Design the left wall of the head, the hollow steel box on top of a column that carries a slewing boom with a welding robot.

Datum is the middle of the foot plate's upper face. The wall stands on that plate and carries a frame plate at 975 mm. It fits between front and back walls 920 mm apart. Their edges, which its outer face must follow, run from 480 mm off the middle at the foot to 385 mm at a height of 910, then plumb to the top.

Worst load is 15 kN downward, from the boom's weight and tilting moment. Fitters must reach two slewing motors whose plugs sit about 660 mm up, and need a second way in low down, centred 185 mm up the slope. A 295 mm round cover with four M6 screws on a 275 mm circle closes the lower one. The shop welds and paints the box. 60 a year.

The outer line has one kink: the lower part leans by atan(95 / 910) = 6° and the top 65 mm stand plumb. Two plates would need a 920 mm weld at the kink, so I bend one plate once, with an inner radius of 25 mm.

It is 10 mm S355, laser cut, 920 mm wide. A 330 mm window, centred 700 mm up the slope, lies opposite the motor plugs and lets both hands in. It stays open. The lower hole is 250 mm across, so the 295 mm cover overlaps it by 22.5 mm. Its four M6 threads go right through the wall and are tapped in a jig.

The window leaves 920 − 330 = 590 mm of width. Under 15 kN that is 15,000 / (590 x 10) = 2.5 N/mm², so the openings cost no strength that matters. The wall is painted after welding.

The part in build123d (millimetres):

```python
"""Head left side."""

from math import atan, cos, radians, sin
from build123d import *

HAND_HOLE = 250
COVER_CIRCLE = 275
HEAD_LOW, HEAD_HIGH, HEAD_DEPTH, HEAD_WALL = 960, 770, 940, 10
HEAD_HEIGHT, HEAD_BAND = 975, 65
HEAD_LEAN = atan((HEAD_LOW - HEAD_HIGH) / 2 / (HEAD_HEIGHT - HEAD_BAND))
HEAD_FOLD = ([((HEAD_WALL - HEAD_LOW) / 2, HEAD_WALL / 2 * sin(HEAD_LEAN)), ((HEAD_WALL - HEAD_HIGH) / 2, HEAD_HEIGHT - HEAD_BAND),
              ((HEAD_WALL - HEAD_HIGH) / 2, HEAD_HEIGHT)], HEAD_WALL, 25)  # middle line, thickness, inner radius
HEAD_COVER_UP, HEAD_WINDOW_UP, HEAD_WINDOW = 185, 700, 330  # along the leaning wall
Y = Vector(0, 1, 0)
UP = (Align.CENTER, Align.CENTER, Align.MIN)
CUT = Mode.SUBTRACT


def polar(radius, angle):
    return radius * cos(radians(angle)), radius * sin(radians(angle))


def circle_of(diameter, count, start=None):
    """Spots on a bolt circle; they straddle x unless a start angle is given."""
    return [polar(diameter / 2, (180 / count if start is None else start) + 360 * k / count) for k in range(count)]


def shifted(spots, x, y=0):
    return [(u + x, v + y) for u, v in spots]


def disc(plane, diameter, start, end, spots=((0, 0),), mode=Mode.ADD):
    """Cylinders square to a plane, between two levels."""
    with Locations(plane.offset(min(start, end))), Locations(*spots):
        Cylinder(diameter / 2, abs(end - start), align=UP, mode=mode)


def bore(plane, diameter, start, end, spots=((0, 0),)):
    disc(plane, diameter, start, end, spots, CUT)


def folded(points, thickness, radius):
    """The section (x, z) of a bent sheet along its middle line."""
    with BuildSketch(Plane.XZ) as section:
        with BuildLine():
            FilletPolyline(*points, radius=radius + thickness / 2)
        trace(line_width=thickness)
    return section.sketch


def cover_screws(x=0, y=0):
    return shifted(circle_of(COVER_CIRCLE, 4), x, y)


def leaning_face():
    """The outer face of the head's left wall, y up the slope."""
    return Plane((-HEAD_LOW / 2 + HEAD_WALL / 2 * (1 - cos(HEAD_LEAN)), 0, HEAD_WALL * sin(HEAD_LEAN)), -Y,
                 (Vector(HEAD_FOLD[0][1][0], 0, HEAD_FOLD[0][1][1]) - Vector(HEAD_FOLD[0][0][0], 0, HEAD_FOLD[0][0][1])).cross(Y))


def make_head_right_side():
    with BuildPart() as wall:
        extrude(folded(*HEAD_FOLD), HEAD_DEPTH / 2 - HEAD_WALL, both=True)
    return wall.part


with BuildPart() as wall:
    add(make_head_right_side())
    for diameter, spots in ((HAND_HOLE, [(0, HEAD_COVER_UP)]), (6, cover_screws(0, HEAD_COVER_UP)), (HEAD_WINDOW, [(0, HEAD_WINDOW_UP)])):
        bore(leaning_face(), diameter, -2 * HEAD_WALL, 1, spots)

result = wall.part
```
